Top cover of a robotic mower; dealers lift it off without tools. Origin: ground under rear axle; x rearward, y right, z up, mm.
- Top face: sphere, radius 4400, about (240, 0, -4089).
- Shell recess, half outline at the top face: (-438, 160), (-385, 166), (-240, 164), (-104, 147.5), (-37, 125.5). Ahead of it lies the nose; reach no further than x = -540. The hand grip behind it must stay open from x = 10.
- Six rubber bushes, bore 7.8, 10 high, bottoms 20.5 below the top face, at (-415, ±122), (-122, ±122), (-28, ±36).
- Stop button: 44 x 66 at (-205, -15), with a 3 flange stopping at z = 277.5.
- Keys: 15 x 19 at x = -251, y = -42, -15, 12.
- Display window: 1.5 thick, 54 x 112, at (-140, -15).
- Antenna pod: foot 100 x 76 at (-250, 106); 2.9 screws from below near x = -327 and -190, y = 81 and 147, tilted 6.5° and 3°. No metal.
- Sun, hail. 60,000 a year.

The cover comes off often and nothing heavy rests on it, so six push-in studs replace screws. They are hollow, and 8.1 to 8.2 mm thick in the 7.8 mm rubber, so they grip by squeeze. Square ends would be wider than the bores, and six at once could catch on the rubber, so each stud has a lead-in that tapers to 6.5 mm over its last 1.5 mm.

The skin is 3 mm of ASA, so no metal surrounds the antenna. It parts along its own sphere and leaves a seam of 0.7 to 1.5 mm to the shell. With an edge that isn't drawn in, the seam would be 0.2 mm near x = -440, which is too little: the cover is 320 mm wide there and grows by as much on each side when the sun makes it 15 K warmer than the shell, and moulding tolerance comes on top. So its edge comes in by 0.5 mm from x = -470 to -438, running out to nothing at x = -320. At the rear it ends on an arc at x = 8, where the edge is turned down to 8 mm below the top. Fingers in the grip meet a smooth lip, and the edge gains stiffness.

The button's opening has a collar underneath, down to z = 277.5, which stops the flange. The display's window lies flush in a recess with a 4 mm ledge. Four pads under the skin stand square to the pod's tilted screws, so their heads sit flat. The opening for the pod's foot is 106 x 81 mm, so the pod can be fitted from above.

CAD program (FreeCAD, mm):

```python
"""Deck. It pulls off its six rubber bushes together with the pod, which opens the way to the shell's screws."""

import math
import FreeCAD as App
import Part
from FreeCAD import Vector

WALL = 3
CROWN_R, CROWN_X, CROWN_Z = 4400, 240, 311  # deck and handle lie on one sphere, whose top is at CROWN_X, CROWN_Z
DECK = [(-530, 0), (-528, 52), (-519, 96), (-498, 127), (-470, 146.5), (-438, 158.5), (-385, 164.7), (-320, 165), (-240, 163),
        (-170, 159), (-104, 146), (-38, 124), (22, 101), (52, 67), (61, 0)]  # the deck's edge, running on round the grip; drawn in by up to 0.5 ahead of x = -320, so that the seam stays open
DECK_END_X = -272
DECK_END_R = 280
DECK_LIP = 8
POD_X, POD_Y, POD_ROLL, POD_PITCH = -265, 135, -3, -6.5
PANEL_Y = -15  # stop button, keys and display lie on this line
STOP_X = -205
STOP_L = 44
STOP_W = 66
KEY_X = -251
KEY_PITCH = 27
KEY_L = 15
KEY_W = 19
DISPLAY_X, DISPLAY_L, DISPLAY_W, DISPLAY_T = -140, 54, 112, 1.5
SMALL_CLEAR = 3.2
STUDS = [(-415, 122), (-122, 122), (-28, 36)]
STUD_D = 8
STUD_DROP = 20.5
STUD_TIP, STUD_LEAD_IN = 6.5, 28  # the stud's end, and the slope that leads it into the rubber: 1.5 long
STOP_FLOOR_Z = 270
STOP_TRAVEL = 5
STOP_T = 2.5
STOP_GAP = 0.6
STOP_FOOT_Z = STOP_FLOOR_Z + STOP_TRAVEL
WELL_X = -250
WELL_Y = 106
WELL_L = 100
WELL_W = 76
POD_SCREWS, POD_PAD = [(x, y) for x in (-62, 75) for y in (-54, 12)], WALL + 0.5  # about the pod's own middle


def tan(angle):
    return math.tan(math.radians(angle))


def both(*spots):
    """Each spot (x, y, ...) on the left and on the right."""
    return [(x, side * y, *rest) for x, y, *rest in spots for side in (-1, 1)]


def rect(x, y, length, width, r):
    return [(x + i * length / 2, y + j * width / 2, r) for i, j in ((-1, -1), (1, -1), (1, 1), (-1, 1))]


def block(x0, x1, y0, y1, z0, z1):
    return Part.makeBox(x1 - x0, y1 - y0, z1 - z0, Vector(x0, y0, z0))


def outline(corners, inset=0, z=0):
    """A convex counterclockwise polygon (x, y, radius) with round corners, moved inward by inset."""
    points = [Vector(x, y, z) for x, y, _ in corners]
    ends = []
    for k, (point, (_, _, r)) in enumerate(zip(points, corners)):
        come = (point - points[k - 1]).normalize()
        go = (points[(k + 1) % len(points)] - point).normalize()
        normals = [Vector(-way.y, way.x, 0) for way in (come, go)]
        point = point + (normals[0] + normals[1]) * (inset / (1 + normals[0].dot(normals[1])))
        r = max(r - inset, 0.3)
        half = math.acos(come.dot(go)) / 2
        middle = point + (go - come).normalize() * (r * (1 / math.cos(half) - 1))
        ends.append((point - come * (r * math.tan(half)), middle, point + go * (r * math.tan(half))))
    edges = []
    for (a, middle, b), (following, _, _) in zip(ends, ends[1:] + ends[:1]):
        edges += [Part.Arc(a, middle, b).toShape(), Part.LineSegment(b, following).toShape()]
    return Part.Wire(edges)


def spline(points, steps, start, end):
    """A cubic curve that passes each point at its step, with the given slopes at its ends."""
    gaps = [b - a for a, b in zip(steps, steps[1:])]
    chords = [(b - a) * (1 / gap) for a, b, gap in zip(points, points[1:], gaps)]
    slopes = [start, *chords[1:], end]
    for _ in range(60):  # settle the slopes until the curvature is continuous
        for i in range(1, len(gaps)):
            g, h = gaps[i - 1], gaps[i]
            slopes[i] = ((chords[i - 1] * 3 - slopes[i - 1]) * h + (chords[i] * 3 - slopes[i + 1]) * g) * (0.5 / (g + h))
    leave = [p + slope * (gap / 3) for p, slope, gap in zip(points, slopes, gaps)]
    arrive = [p - slope * (gap / 3) for p, slope, gap in zip(points[1:], slopes[1:], gaps)]
    inner = [leave[i] + (leave[i] - arrive[i]) * (gaps[i - 1] / gaps[i]) for i in range(1, len(gaps))]
    poles = [points[0], leave[0], *inner, arrive[-1], points[-1]]
    result = Part.BSplineCurve()
    result.buildFromPolesMultsKnots(poles, [4] + [1] * len(inner) + [4], steps, False, 3)
    return result.toShape()


def ring(half, steps):
    """A smooth closed curve through its half at +y."""
    return Part.Wire([spline([Vector(p.x, side * p.y, p.z) for p in half], steps, Vector(0, side, 0), Vector(0, -side, 0)) for side in (1, -1)])


def headings(half):
    """The way that such a curve runs at each of its stations."""
    inner = []
    for a, b, c in zip(half, half[1:], half[2:]):
        come, go = b - a, c - b
        inner.append((come * (go.Length / come.Length) + go * (come.Length / go.Length)).normalize())
    return [Vector(0, 1, 0), *inner, Vector(0, -1, 0)]


def curve(stations, inset=0, z=0):
    """A level smooth outline through stations (x, y), moved inward by inset."""
    half = [Vector(x, y, z) for x, y in stations]
    steps = [0.0]
    for a, b in zip(half, half[1:]):
        steps.append(steps[-1] + (b - a).Length)
    return ring([p + Vector(way.y, -way.x, 0) * inset for p, way in zip(half, headings(half))], steps)


def prism(shape, z0, z1, inset=0, draft=1):
    """The outline at z0, drawn to z1 and narrowing on its way by the draft."""
    draw = outline if len(shape[0]) == 3 else curve
    return Part.makeLoft([draw(shape, inset, z0), draw(shape, inset + abs(z1 - z0) * tan(draft), z1)], True, True)


def peg(d, z0, z1, draft=1):
    """A round pin or hole, d across at z0 and narrowing toward z1."""
    r0, r1 = d / 2, d / 2 - abs(z1 - z0) * tan(draft)
    if z1 < z0:
        r0, r1, z0, z1 = r1, r0, z1, z0
    base = Vector(0, 0, z0)
    solid = Part.makeCone(r0, r1, z1 - z0, base) if draft else Part.makeCylinder(r0, z1 - z0, base)
    return solid.rotated(Vector(0, 0, 0), Vector(0, 0, 1), 180)  # seam at -x, clear of the deck's rear edge


def crown_z(x, y, drop=0):
    return CROWN_Z - CROWN_R + math.sqrt((CROWN_R - drop) ** 2 - (x - CROWN_X) ** 2 - y ** 2)


def crown(drop=0):
    """All that lies under the deck's sphere, lowered by drop."""
    ball = Part.makeSphere(CROWN_R - drop)
    ball.Placement = App.Placement(Vector(CROWN_X, 0, CROWN_Z - CROWN_R), App.Rotation(Vector(1, 0, 0), 90))  # poles and seam far from the deck
    return ball.common(block(-660, 200, -330, 330, 0, 400))


def layer(solid, upper, lower):
    """What lies of a solid between two drops under the deck's sphere."""
    return solid.common(crown(upper)).cut(crown(lower))


def tube(d, wall, z0, z1, draft=0.5):
    """A round wall, d across its outside at z0, that thins toward z1."""
    return peg(d, z0, z1, draft).cut(peg(d - 2 * wall, z0, z1, -draft))


POD_AT = App.Placement(Vector(POD_X, POD_Y, crown_z(POD_X, POD_Y)),
                       App.Rotation(Vector(1, 0, 0), POD_ROLL) * App.Rotation(Vector(0, 1, 0), POD_PITCH))
KEYS = [(KEY_X, PANEL_Y + k * KEY_PITCH) for k in (-1, 0, 1)]


def deck_end(r, draft=1):
    end = peg(2 * r + 200 * tan(draft), 200, 330, draft).fuse(block(-330, 0, -200, 200, 200, 330))
    return end.translated(Vector(DECK_END_X, 0, 0))


def stop_outline(inset):
    return prism(rect(STOP_X, PANEL_Y, STOP_L, STOP_W, 9), STOP_FOOT_Z - 5, 310, inset - 0.2, 0.6)


def display_field(inset):
    return prism(rect(DISPLAY_X, PANEL_Y, DISPLAY_L, DISPLAY_W, 10), 305, 280, inset, 1)


def pod_feet():
    """Where each of the pod's screws meets the deck's top, in the pod's own frame."""
    spots = [POD_AT.multVec(Vector(x, y, 0)) for x, y in POD_SCREWS]
    return [Vector(x, y, round(crown_z(spot.x, spot.y) - spot.z, 2)) for (x, y), spot in zip(POD_SCREWS, spots)]


deck = layer(prism(DECK, 220, 320, -1, 0.6).common(deck_end(DECK_END_R)), 0, WALL)

lip = tube(2 * DECK_END_R - 0.6, 2.4, crown_z(DECK_END_X + DECK_END_R, 0), 280, 0.6).translated(Vector(DECK_END_X, 0, 0))
lip = lip.common(prism(DECK, 320, 220, 1, 0.6)).common(block(-40, 20, -140, 140, 280, 320))
deck = deck.fuse(layer(lip, WALL / 2, DECK_LIP))  # the rear edge is turned down

collar = prism(rect(STOP_X, PANEL_Y, STOP_L, STOP_W, 9), 300, STOP_FOOT_Z + STOP_T, -STOP_GAP - WALL)
deck = deck.fuse(collar.common(crown(WALL / 2)))  # collar for the stop button

for x, y in both(*STUDS):  # hollow studs
    seat = crown_z(x, y) - STUD_DROP
    stud = tube(STUD_D + 0.4, 2.1, crown_z(x, y, WALL / 2), seat).common(peg(STUD_TIP, seat, seat + STUD_DROP, -STUD_LEAD_IN))
    deck = deck.fuse(stud.translated(Vector(x, y, 0)))

for opening in (stop_outline(-STOP_GAP), display_field(0).cut(crown(DISPLAY_T)), display_field(4)):
    deck = deck.cut(opening)
deck = deck.cut(prism(rect(WELL_X, WELL_Y, WELL_L + 6, WELL_W + 5, 12), 300, 260))

for foot in pod_feet():  # pads for the pod's screws
    at = POD_AT * App.Placement(foot, App.Rotation())
    deck = deck.fuse(peg(9, -WALL / 2, -POD_PAD, 12).transformed(at.toMatrix()))
    spot = at.multVec(Vector(0, 0, -POD_PAD / 2))
    deck = deck.cut(peg(SMALL_CLEAR + 0.4, spot.z - 4, spot.z + 4, 0).translated(Vector(spot.x, spot.y, 0)))

for x, y in KEYS:
    deck = deck.cut(prism(rect(x, y, KEY_L + 1, KEY_W + 1, 4), 270, 295))

result = deck.removeSplitter()
Part.show(result)
```
